A survey boat's electronics box closes with this cover, and the client's instruments are strapped on top of it. Datum: the middle of the box rim's top face.

- Box rim: 385 × 297 mm outside. The cover must shed water past it.
- A flat sealing frame, 394 × 304 mm with corners cut by 44, fits inside the cover from 0 to 6 mm up.
- Hinges aft at ±115, latches in front at ±120: each two M3, 18 mm apart, 4.5 mm below datum.
- Four strap loops at ±102, each on two feet 12 × 22 mm, 40 mm apart, with a rubber pad under each foot that seals its screw hole. Seats tilt 42°, centred 129 mm forward and 32 up, and 123 mm aft and 38 up. One 2.9 mm screw per foot, from inside.
- Payload 10 kg; each loop pulls up to 100 N.
- Sun, rain, immersion to 1 m.
- 20 a year.

The cover has to carry 10 kg, hold tilted strap loops and hang over the rim. I vacuum form it in one piece from polycarbonate, which is tough in thin walls, and leave 3 mm.

A skirt 16.5 mm high hangs 11 mm below the rim's top face and clears the rim by about 4 mm fore and aft and 5 mm at the sides, so rain drips off outside the seal. It leans 3° to release from the plug. The sealing frame slides up inside until it meets the bevel.

From the skirt a bevel rises at 42° in front and behind. It gives the loops their seats. It also leads the payload's weight from the flat top to the frame. The top has a field 194 × 70 mm, sunk 1.5 mm.

Eight 3.4 mm holes in the skirt take the hinges and latches, and eight of 3.1 mm the loops' feet. Sag under the payload is to be tested.

The model, in CadQuery:

```python
"""Box lid. z = 0 is the skirt's lower edge, 11 mm below the box rim's top face; y runs aft."""

import math
import cadquery as cq


def cos(angle): return math.cos(math.radians(angle))


def tan(angle): return math.tan(math.radians(angle))


def mirrored(half): return half + [(-x, *rest) for x, *rest in half[::-1]]


CLEAR = {3: 3.4, 4: 4.5, 5: 5.5, 6: 6.6, 8: 9}  # clearance holes by thread
BOX_WALL = 3
BOX_R = 8
SKIRT = 16.5
SKIRT_DRAFT = 3
LID_RISE = 34.5
LID_CORE, LID_TOP = (192, 147, 41), (149, 109, 11)
LID_SLOPE = math.degrees(math.atan2(LID_RISE, LID_CORE[1] - LID_TOP[1]))
LID_PANEL = (194, 70, 1.5)  # a shallow field in the top
AFT = 0
FRONT = 180
LOOP_X = 102
LOOP_SPAN = 40
LOOP_UP = {FRONT: 31, AFT: 39}
HINGE_X = 115
LATCH_X = 120
SKIRT_SCREW_H = 6.5
SKIRT_SCREW_X = 9


def octagon(a, b, corner, grown=0):
    a, b, corner = a + grown, b + grown, corner + grown * (2 - math.sqrt(2))
    return mirrored([(a - corner, -b), (a, corner - b), (a, b - corner), (a - corner, b)])


def blunted(levels, radius):
    """A faceted core through (height, outline), grown by a radius on every side."""
    wires = [cq.Wire.makePolygon([cq.Vector(x, y, z) for x, y in outline], close=True) for z, outline in levels]
    core = cq.Solid.makeLoft(wires, True)
    skin = max(core.shell([], radius).Shells(), key=lambda s: s.BoundingBox().DiagonalLength)
    return cq.Workplane(obj=cq.Solid.makeSolid(skin))


def drilled(places, d, depth=40):
    """Bores along z through each place."""
    return cq.Workplane("XY").pushPoints(places).cylinder(depth, d / 2)


def turned(wall):
    return cq.Location((0, 0, 0), (0, 0, 1), wall)


def on_skirt(wall, along, h):
    """A place on the outside of the lid's skirt, h above its lower edge."""
    out = LID_CORE[1] + BOX_R / cos(SKIRT_DRAFT) + (SKIRT - h) * tan(SKIRT_DRAFT)
    return turned(wall) * cq.Location((along, out, h), (1, 0, 0), SKIRT_DRAFT - 90)


def on_slope(wall, along):
    """The place of a strap loop on the lid's bevel."""
    bevel = cq.Location((along, LID_CORE[1], SKIRT), (1, 0, 0), -LID_SLOPE)
    return turned(wall) * bevel * cq.Location((0, -LOOP_UP[wall], BOX_R))


def lid_body(wall=0):
    wide, long, deep = LID_PANEL
    top = SKIRT + LID_RISE + BOX_R - wall
    body = blunted(
        [
            (-20, octagon(*LID_CORE, (SKIRT + 20) * tan(SKIRT_DRAFT))),
            (SKIRT, octagon(*LID_CORE)),
            (SKIRT + LID_RISE, octagon(*LID_TOP)),
        ],
        BOX_R - wall,
    )
    fields = [
        cq.Sketch()
        .rect(wide + 2 * out, long + 2 * out)
        .vertices()
        .fillet(BOX_R + out)
        .moved(cq.Location((0, 0, z)))
        for z, out in ((top - deep, -2 * deep), (top + deep, 2 * deep))
    ]
    return body.cut(cq.Workplane("XY").placeSketch(*fields).loft(ruled=True))


FITTINGS = [(wall, side * x) for wall, x in ((AFT, HINGE_X), (FRONT, LATCH_X)) for side in (-1, 1)]
SKIRT_SCREWS = [on_skirt(wall, x + side * SKIRT_SCREW_X, SKIRT_SCREW_H) for wall, x in FITTINGS for side in (-1, 1)]
LOOPS = [on_slope(wall, x) for wall in (FRONT, AFT) for x in (-LOOP_X, LOOP_X)]
LOOP_BLOCKS = [loop * cq.Location((side * LOOP_SPAN / 2, 0, 0)) for loop in LOOPS for side in (-1, 1)]
LID_HOLES = {CLEAR[3]: SKIRT_SCREWS, 3.1: LOOP_BLOCKS}

lid = (
    lid_body()
    .cut(lid_body(BOX_WALL))
    .intersect(cq.Workplane("XY").box(500, 400, 100, centered=(True, True, False)))
)
for d, places in LID_HOLES.items():
    lid = lid.cut(drilled(places, d, 10))

result = lid
```
